- Two of these join the front and rear plates of a motor-driven syringe and keep them 80 mm apart. 3,000 a year.
- Datum: the front plate's inner face. Each plate has a seat 6 mm across and 2.5 mm deep, so the seat floors lie at -2.5 and 82.5 mm.
- An M3 x 10 screw comes from outside through each seat floor, which is 2.3 mm thick.
- The rods lie 19 mm to either side of the thrust axis and share the motor's 120 N as tension.
- An acetal slider with a 6 mm hole, 50 mm long, travels 30 mm along one of them. It should run without noticeable play or wear. Either rod may end up in that place.
- Salt mist is possible.

Each rod is both a tie and a slideway, and since either may carry the slider, both are finished alike. They are sawn from bright stainless 316 bar, which resists salt, and ground so that the acetal doesn't wear.

The length is 80 + 2 x 2.5 = 85 mm. The ends stand on the seat floors, so the rods' length, less the seats, sets the distance between the plates.

The diameter is 5.95 mm, which leaves 0.05 mm in the slider and in the seats. A lead-in, 0.4 mm deep and 0.6 mm long, starts each end into its hole without scraping.

Both ends are tapped M3, 8.5 mm deep; the screw enters by 10 - 2.3 = 7.7 mm and cannot bottom. Around the thread, 20.7 mm² of steel remains, so 60 N gives 2.9 MPa.

CAD program (CadQuery, mm):

```python
"""Guide rod, along z about its middle; the front plate's inner face lies at z = -40."""

import cadquery as cq

PITCH = {2: 0.4, 3: 0.5, 4: 0.7, 6: 1, 8: 1.25}  # metric coarse threads
FIT = 0.05  # off every shaft that slides
STROKE = 30
ROD_D = 6
ROD_SEAT = 2.5
SLIDER_L = 50
MOUNT_X = (SLIDER_L + STROKE, SLIDER_L + STROKE + 8)


def tapped(body, face, d, depth):
    body = body.faces(face).workplane(origin=(0, 0, 0)).hole(d, depth)
    return body.faces(face).workplane(origin=(0, 0, 0)).hole(d - PITCH[d], depth + 2 * PITCH[d])


def turned(*outline):
    """A round piece from its half section: radius, height."""
    return cq.Workplane("XZ").polyline(outline).close().revolve(360, (0, 0, 0), (0, 1, 0))


ROD_L, ROD_R, ROD_TAP = MOUNT_X[0] + 2 * ROD_SEAT, (ROD_D - FIT) / 2, (3, 8.5)
ROD_FORM = [(ROD_R - 0.4, -ROD_L / 2), (ROD_R, 0.6 - ROD_L / 2), (ROD_R, ROD_L / 2 - 0.6), (ROD_R - 0.4, ROD_L / 2)]

rod = turned((0, -ROD_L / 2), *ROD_FORM, (0, ROD_L / 2))
for end in ("<Z", ">Z"):
    rod = tapped(rod, end, *ROD_TAP)

result = rod
```
